- Job: one of two members that tie the track frames of a small crawler together and carry its deck.
- Datum: the deck's seat, a level plane. The member's top lies in it.
- Ends: it meets two upright 5 mm steel plates whose facing sides are 660 mm apart. Nothing may hang more than 45 mm below the datum.
- On the rear member, two 10 mm steel shelves butt against the back face, 29 to 39 mm below the datum.
- Load: 200 kg at mid-span on one member alone, with shocks of twice that.
- Decks differ in where they clamp, so the seat stays flat and undrilled.
- Outdoors, in mud and rain.
- 1,000 a year.

A central load of 1,962 N over 660 mm gives 1,962 × 660 / 4 = 324 N m, taking the ends as free to turn. Box section 60 × 40 × 3 mm in S235, laid flat, sees 48 MPa. A shock of twice the load makes 96 MPa, against a yield of 235. The sag under the static load is about 0.4 mm.

Stood on edge, the same section would be stiffer, but it would hang 15 mm too low. Lying flat, it stays 5 mm inside the limit and gives the deck clamps a flat 48 mm wide. It also reaches 1 mm below each shelf, whose lower edge meets the tube's rounded corner.

The tube is sawn square to 660 mm and fillet welded at both ends. It has no holes of its own. The plates close its ends, but for a 6 mm vent in each.

CAD program (build123d, mm):

```python
"""Cross tube. The origin is at its middle, z runs along it and y points up: the deck's seat is at y = 20."""

from build123d import *

TRACK_X = 375
PLATE = 5
TUBE_H, TUBE_WALL, TUBE_R = 40, 3, 6
BEAM_W, CROSS_TUBE_W = 80, 60
PLATE_X = TRACK_X - BEAM_W / 2 - PLATE  # the inner side plates' inboard face
width = CROSS_TUBE_W
length = 2 * PLATE_X

with BuildPart() as tube:
    with BuildSketch():
        RectangleRounded(width, TUBE_H, TUBE_R)
        RectangleRounded(width - 2 * TUBE_WALL, TUBE_H - 2 * TUBE_WALL, TUBE_R - TUBE_WALL, mode=Mode.SUBTRACT)
    extrude(amount=length / 2, both=True)

result = tube.part
```
